This screw moves the plunger of a syringe pump by 1 mm a turn. The plunger pushes back with up to 100 N and must stay put when power fails. Distances run from the bearing's gear-side face, toward the nut.

- **Gear:** D bore for a 5 mm shaft, 4.3 mm across the flat, from -13 to -4.
- **Bearing:** type 625, bore 5, from 0 to 5; its inner ring is 8.5 mm across. It takes the thrust, which pulls the screw away from the gear.
- **Half nut:** 12 mm long, sweeping from 14.6 to 148.6. A spring holds it on the thread from one side with 18 N, and the user swings it off. Its teeth will follow your thread.
- **Carriage:** surrounds the screw with an 8.8 mm hole.
- **Far support:** a plain 5.2 mm hole from 166 to 174.

It works in a closed, dry case. Yearly need: 10,000.

The screw must lock itself and must not throw off a nut that touches it from one side.

With 1 mm lead on an 8 mm thread the lead angle is 2.6 degrees, so friction holds the load. A 30 degree flank would push the nut off with 100 x tan 30 = 58 N, against an 18 N spring. I use a buttress thread: its 5 degree load flank pushes with 9 N. The 32 degree back flank guides the teeth in.

It is turned from stainless 303, which cuts cleanly and needs no plating. The thread is 144 mm long and covers the nut's sweep at both ends.

A clip in a 4 mm groove passes the thrust to the bearing: 100 / 12.6 = 8 N/mm² in the neck. A 7.2 mm collar locates the bearing's other side and touches only the inner ring. Between nut and bearing the screw is in tension, so it cannot buckle. The nut's side push bends the 5.8 mm core: 18 x 163 / 4 / 19.2 = 38 N/mm².

The model, in build123d:

```python
"""Lead screw, from its gear end at z = 0 toward the nut.

The bearing's gear-side face, the brief's datum, lies at z = 15.5.
Names that end in _X are places along the pump, where that face is at -88.
"""

from functools import cache
from math import radians, tan
from build123d import *

DRAFT = 1
HEAD_OUT = 106
SCREW_D = 8
JOURNAL = 5
LEAD, ROOT_D, ROOT_FLAT, LOAD_FLANK, BACK_FLANK = 1, 5.8, 0.1, 5, 32
SHOULDER_D, SHOULDER_L = 7.2, 1.5
GEAR_X = -101
LEFT_X = -85
RIGHT_X = 78
PLATE = 3
BEARING_W = 5
NUT_L = 12
NUT_W = 0.03
CARRIAGE_L = 29.4
NUT_MID = NUT_W + NUT_L / 2
CARRIAGE_X = RIGHT_X - HEAD_OUT - CARRIAGE_L


def post(at, d, z0, z1, taper=DRAFT):
    """A round boss or cored hole, d across at z0, that narrows by its draft toward z1."""
    base, high = Plane((*at, z0), z_dir=(0, 0, z1 - z0)), abs(z1 - z0)
    return Solid.make_cone(d / 2, d / 2 - high * tan(radians(taper)), high, base) if taper else Solid.make_cylinder(d / 2, high, base)


def groove(d, z0, z1):
    return post((0, 0), d + 3, z0, z1, 0) - post((0, 0), d, z0, z1, 0)


def slab(sketch, z0, z1, taper=DRAFT):
    """The sketch at z0, drawn to z1 with draft."""
    base = Plane((0, 0, z0), z_dir=(0, 0, z1 - z0))
    with BuildPart() as part:
        extrude(sketch.moved(Pos(0, 0, z0)), abs(z1 - z0), dir=base.z_dir)
        if taper:
            draft(part.faces().filter_by(Plane.XY, reverse=True), base, taper)
    return part.part


def block(at, size, z0, z1, r=0.5, taper=DRAFT):
    with BuildSketch() as plan:
        with Locations(at):
            RectangleRounded(*size, r) if r else Rectangle(*size)
    return slab(plan.sketch, z0, z1, taper)


SCREW_X, WHEEL_CLIP_X, WHEEL_FLAT, WHEEL_HUB = GEAR_X - 2.5, GEAR_X - 0.15, 4.3, 9
SCREW_SHOULDER, SCREW_L, SCREW_FLAT = LEFT_X - PLATE + BEARING_W - SCREW_X, RIGHT_X + 8 - SCREW_X, GEAR_X + WHEEL_HUB + 0.2 - SCREW_X
SCREW_THREAD, THREAD_START = (SCREW_SHOULDER + 5, RIGHT_X - 12 - SCREW_X), (CARRIAGE_X + NUT_MID - SCREW_X) % LEAD
SCREW_GROOVES = [(4, z - 0.75, z) for z in (WHEEL_CLIP_X - SCREW_X, SCREW_SHOULDER - BEARING_W)]


def flanks(height, play=0):
    """The back and the load flank of the thread's groove at a height over its root, as (radius, z)."""
    return [(ROOT_D / 2 + height, s * (ROOT_FLAT / 2 - play + height * tan(radians(angle)))) for s, angle in ((-1, BACK_FLANK), (1, LOAD_FLANK))]


THREAD_H = (SCREW_D - ROOT_D) / 2


@cache
def make_lead_screw():
    with BuildPart() as turn:
        with BuildSketch(Plane.XZ):
            Polygon(*flanks(0)[::-1], *flanks(THREAD_H + 0.08), align=None)
        sweep(path=Edge.make_helix(LEAD, LEAD, ROOT_D / 2), is_frenet=True)
    with BuildPart() as threaded:
        add(post((0, 0), SCREW_D, *SCREW_THREAD, 0).rotate(Axis.Z, 45))
        add([turn.part.moved(Pos(0, 0, THREAD_START + k * LEAD)) for k in range(int(SCREW_THREAD[0] / LEAD) - 2, int(SCREW_THREAD[1] / LEAD) + 2)], mode=Mode.SUBTRACT)
    with BuildPart() as screw:
        add([post((0, 0), JOURNAL, 0, SCREW_L, 0), post((0, 0), SHOULDER_D, SCREW_SHOULDER, SCREW_SHOULDER + SHOULDER_L, 0), post((0, 0), ROOT_D - 0.2, SCREW_SHOULDER, SCREW_THREAD[0], 0)])
        chamfer(screw.edges().filter_by(GeomType.CIRCLE).filter_by(lambda e: not 1 < e.center().Z < SCREW_L - 1), 0.4)
        add([*[groove(*sizes) for sizes in SCREW_GROOVES], block((0, WHEEL_FLAT - JOURNAL / 2 + 1), (6, 2), 0, SCREW_FLAT, 0, 0)], mode=Mode.SUBTRACT)
        add(threaded.part)
    return screw.part


result = make_lead_screw()
```
